- Purpose: hold the lower end of a small camera board in a robot's head, and take the pull of its lead.
- Datum: the board's back face at the middle of its lower edge. The board stands upright, 17.8 mm wide and 1.2 mm thick; its upper end is already held.
- The board sits in a channel 21.2 mm wide between 2 mm cheeks. A cross wall behind it ends 5 mm behind the datum. Channel and board end at one level.
- A boss 7.5 mm behind the datum, at the same level, has a 1.6 mm hole for a 2 mm screw from below.
- A USB plug, 12.35 mm wide, must go in from below at the middle.
- Five soldered 1 mm cores come down close behind the board, leave backward under the clamp, 6.5 mm to the robot's right, and are held with a 2.5 mm cable tie.
- 20 a year; indoors.

The USB plug takes the middle, so the clamp can only hold the board's two corners. It is a 2 mm PETG plate with a 13 mm gap at the front, which reaches 3 mm behind the datum to let the cores down too. On each side of the gap a rim 1.5 mm high makes a pocket round the board's corner, with 0.3 mm of play on its faces. The rim is 20.6 mm wide and fits inside the channel.

One screw would let the plate turn. The rim stops it against the cheeks after 1.7°. Two keys, 2 mm high, stand just behind the cross wall, with 0.3 mm of play, and back the rim up from 2.4°.

The plate runs on backward as a tail, 5.4 mm wide and set 6.5 mm to one side over the lead. The tie goes round it, and a wider end stops the tie from slipping off, so a pull on the lead ends here and not at the solder joints. With all raised features on one face, it prints flat and solid without supports.

The part in CadQuery (millimetres):

```python
"""Camera clamp. Holds the camera board by its two lower corners and leaves its USB socket free; the head lead is tied to its tail.

x runs backward from the datum and y to the robot's right; z = 0 is the plate's underside, 2 mm below the datum.
"""

import cadquery as cq

LEFT, RIGHT = -1, 1
PLAY = 0.3  # on the board's faces, and at the rim, the keys and the tie
FIT = 0.2  # at the board's side edges
SMALL_CLEAR = 2.2
XIAO_W = 17.8
XIAO_T = 1.2
XIAO_X = -76
CRADLE_WALL = 2
CRADLE_AIR = 3
CRADLE_SCREW = 7.5
CLAMP_T = 2
CRADLE_GRIP, SOLDER_ROOM, USB_ROOM = 1.5, 1.7, 13  # held at its ends, the board has its pads free; a USB-C plug is 12.35 wide at most
TIE_X, TIE_Y, TIE_W, TIE_T, TIE_NECK = 16, 6.5, 2.5, 1, 5.4
CRADLE_BACK = XIAO_X + CRADLE_AIR + CRADLE_WALL
CRADLE_W = XIAO_W + 2 * (SOLDER_ROOM + CRADLE_WALL)

front, back = -XIAO_T - CRADLE_WALL, CRADLE_SCREW + 3.5
plate = (
    cq.Workplane("XY", origin=(front, 0, 0))
    .box(back - front, CRADLE_W, CLAMP_T, centered=(False, True, False))
    .edges("|Z and >X")
    .chamfer(5)
)
tail_end = TIE_X + TIE_W / 2 + PLAY
neck = cq.Workplane("XY", origin=(tail_end - TIE_X, TIE_Y, 0)).box(
    TIE_X, TIE_NECK, CLAMP_T, centered=(False, True, False)
)
head = cq.Workplane("XY", origin=(tail_end, TIE_Y, 0)).box(
    2, TIE_NECK + 2 * TIE_T, CLAMP_T, centered=(False, True, False)
)
screw_hole = cq.Workplane("XY").moveTo(CRADLE_SCREW, 0).circle(SMALL_CLEAR / 2).extrude(CLAMP_T)

# two keys behind the cross wall back up the rim against turning
keys = (
    cq.Workplane("XY", origin=(0, 0, CLAMP_T))
    .pushPoints([(CRADLE_BACK - XIAO_X + PLAY + 1, side * 5.5) for side in (LEFT, RIGHT)])
    .rect(2, 3.5)
    .extrude(2)
)
rim = (
    cq.Workplane("XY", origin=(-XIAO_T / 2, 0, CLAMP_T))
    .rect(XIAO_T + 2 * (PLAY + 1.2), XIAO_W + 2 * (SOLDER_ROOM - PLAY))
    .rect(XIAO_T + 2 * PLAY, XIAO_W + 2 * FIT)
    .extrude(CRADLE_GRIP)
)
usb_gap = cq.Workplane("XY", origin=(CRADLE_AIR - 10, 0, 0)).box(
    10, USB_ROOM, 10, centered=(False, True, False)
)

result = plate.union(neck).union(head).cut(screw_hole).union(keys).union(rim).cut(usb_gap)
```
